A holding brake in a servo motor needs a magnet body. It houses coil and springs, and pulls a steel armature off a lined disc. Measure from the face towards the armature; angles are about the axis, anticlockwise as seen from the back.

- Its back bears on a housing wall at 22 mm, in a 154 mm bore. M8 screws come through the wall on a 140 mm circle at 30°, 150° and 270°, and reach 10.4 mm in. Water must not creep past them. An O-ring round each, 12 mm across and sunk in the wall, presses on the back.
- Twelve springs, 9.5 mm across, give 130 N each at 17.25 mm length. The armature stands 0.25 mm off.
- The coil has 660 turns of 0.53 mm wire. Its two leads leave through a 15 mm port in the housing, which opens towards 90° and lies 44 mm from the axis on the 0° side, and 7 mm back.
- M5 screws on the 140 mm circle, at 90°, 210° and 330°, hold a fixed plate in front.
- A hub 56 mm across and its circlip reach 4 mm in. Behind them turns a 26 mm coupling.
- 3,000 a year.

The body is a magnetic circuit first, so it is mild steel, turned from a slice of bar and zinc-plated. The coil's groove runs from radius 42 to 62 mm and is 14 mm deep. The pole inside it has 2,700 mm² of face. To beat 1,560 N of springs it needs about 1.0 T, and the 8 mm web behind the groove about 1.3 T, which mild steel carries.

The springs stand in the outer pole at radius 69 mm, in pockets 17 mm deep; the gap of 0.25 mm makes up their length. That leaves 2 mm of steel towards the coil and 2.5 mm outside.

The M8 threads are blind, so no water gets through along them. The back is flat round each, so that the O-rings in the wall keep water out of the joint. A recess of 60 mm by 5.5 mm clears hub and circlip, and a 34 mm bore the coupling. Under the port, a pocket in the rim takes a small socket, with a 3.5 mm hole down to the coil. Three plain holes near the bore hold the piece on the mill.

The model, in CadQuery:

```python
"""Brake yoke."""

import math
import cadquery as cq

HOUSING_Z = 180
REAR_Z = 222.5
LEAD_IN = 0.5
TAP_DRILL = {2.5: 2.05, 3: 2.5, 4: 3.3, 5: 4.2, 8: 6.8}
CLEAR = {2.5: 2.9, 3: 3.4, 4: 4.5, 5: 5.5, 8: 9}
DRILL_POINT = 140
HOUSING_WALL = 6
BRAKE_PORT_Z = 21.5
BRAKE_PCD, BRAKE_ANGLES = 140, (30, 150, 270)
YOKE_D, YOKE_BORE, YOKE_T = 154, 34, 22
YOKE_PLAY, YOKE_PILOT_L, HUB_ROOM_D, HUB_ROOM_DEEP = 0.15, 10, 60, 5.5
YOKE_Z = REAR_Z - HOUSING_WALL - YOKE_T
WINDING_R, WINDING_DEEP = (42, 62), 14
BRAKE_SOCKET_AT = (41, 56)
SOCKET_POCKET_D, LEAD_HOLE_D, LEAD_HOLE_DEEP, LEAD_HOLE_Z = 8, 3.5, 12, HOUSING_Z + BRAKE_PORT_Z - YOKE_Z
ARMATURE_D = YOKE_D - 1
SPACER_ANGLES = (90, 210, 330)
SPRINGS, SPRING_R, SPRING_POCKET_D, SPRING_POCKET_DEEP = 12, 69, 10, 17


def polar(radius, angle):
    return radius * math.cos(math.radians(angle)), radius * math.sin(math.radians(angle))


def on_circle(radius, angles):
    return [polar(radius, a) for a in angles]


def turned(points):
    """A half section in XZ, revolved about the Z axis."""
    return cq.Workplane("XZ").polyline(points).close().revolve(360, (0, 0, 0), (0, 1, 0))


def point_length(d):
    return d / 2 / math.tan(math.radians(DRILL_POINT / 2))


def tapped(size, hole_deep, tap_deep):
    """A blind tapped hole, down from z = 0."""
    r = TAP_DRILL[size] / 2
    return turned([(0, 0), (size / 2, 0), (size / 2, -tap_deep), (r, -tap_deep), (r, -hole_deep), (0, -hole_deep - point_length(2 * r))])


def step_up(d, z, way):
    """The chamfered start of a diameter that runs from z along way."""
    return [(d / 2 - LEAD_IN, z), (d / 2, z + way * LEAD_IN)]


SPRING_PLACES = on_circle(SPRING_R, [15 + k * 360 / SPRINGS for k in range(SPRINGS)])
SPACER_PLACES = on_circle(BRAKE_PCD / 2, SPACER_ANGLES)
SPACER_HOLE_DEEP, SPACER_TAP_DEEP = 11.5, 9
YOKE_HOLE_DEEP, YOKE_TAP_DEEP = 15.5, 13  # blind, so that no water creeps in along the threads
YOKE_FIXTURE_HOLES = on_circle((YOKE_BORE + HUB_ROOM_D) / 4, BRAKE_ANGLES)  # hold it down on the mill
YOKE_FRONT = [(ARMATURE_D / 2, 0), (ARMATURE_D / 2, YOKE_T - YOKE_PILOT_L)]
YOKE_PILOT = [*step_up(YOKE_D - YOKE_PLAY, YOKE_T, -1), ((YOKE_D - YOKE_PLAY) / 2, YOKE_T - YOKE_PILOT_L)]
YOKE_INSIDE = [(HUB_ROOM_D / 2, 0), (HUB_ROOM_D / 2, HUB_ROOM_DEEP), (YOKE_BORE / 2, HUB_ROOM_DEEP), (YOKE_BORE / 2, YOKE_T)]

winding = cq.Workplane("XY").circle(WINDING_R[1]).circle(WINDING_R[0]).extrude(WINDING_DEEP)
spring_pockets = cq.Workplane("XY").pushPoints(SPRING_PLACES).circle(SPRING_POCKET_D / 2).extrude(SPRING_POCKET_DEEP)
yoke_holes = (
    cq.Workplane("XY", origin=(0, 0, YOKE_T))
    .pushPoints(on_circle(BRAKE_PCD / 2, BRAKE_ANGLES))
    .eachpoint(tapped(8, YOKE_HOLE_DEEP, YOKE_TAP_DEEP).val(), True)
)
fixture_holes = cq.Workplane("XY").pushPoints(YOKE_FIXTURE_HOLES).circle(CLEAR[5] / 2).extrude(YOKE_T)
spacer_hole = tapped(5, SPACER_HOLE_DEEP, SPACER_TAP_DEEP).rotate((0, 0, 0), (1, 0, 0), 180)
spacer_holes = cq.Workplane("XY").pushPoints(SPACER_PLACES).eachpoint(spacer_hole.val(), True)

socket = cq.Workplane("XZ", origin=(BRAKE_SOCKET_AT[0], BRAKE_SOCKET_AT[1], LEAD_HOLE_Z))
socket_pocket = socket.circle(SOCKET_POCKET_D / 2).extrude(-YOKE_D / 4)
lead_hole = socket.circle(LEAD_HOLE_D / 2).extrude(LEAD_HOLE_DEEP)

yoke = (
    turned([*YOKE_INSIDE[::-1], *YOKE_FRONT, *YOKE_PILOT[::-1]])
    .cut(winding)
    .cut(spring_pockets)
    .cut(yoke_holes)
    .cut(fixture_holes)
    .cut(spacer_holes)
    .cut(socket_pocket)
    .cut(lead_hole)
)

result = yoke
```
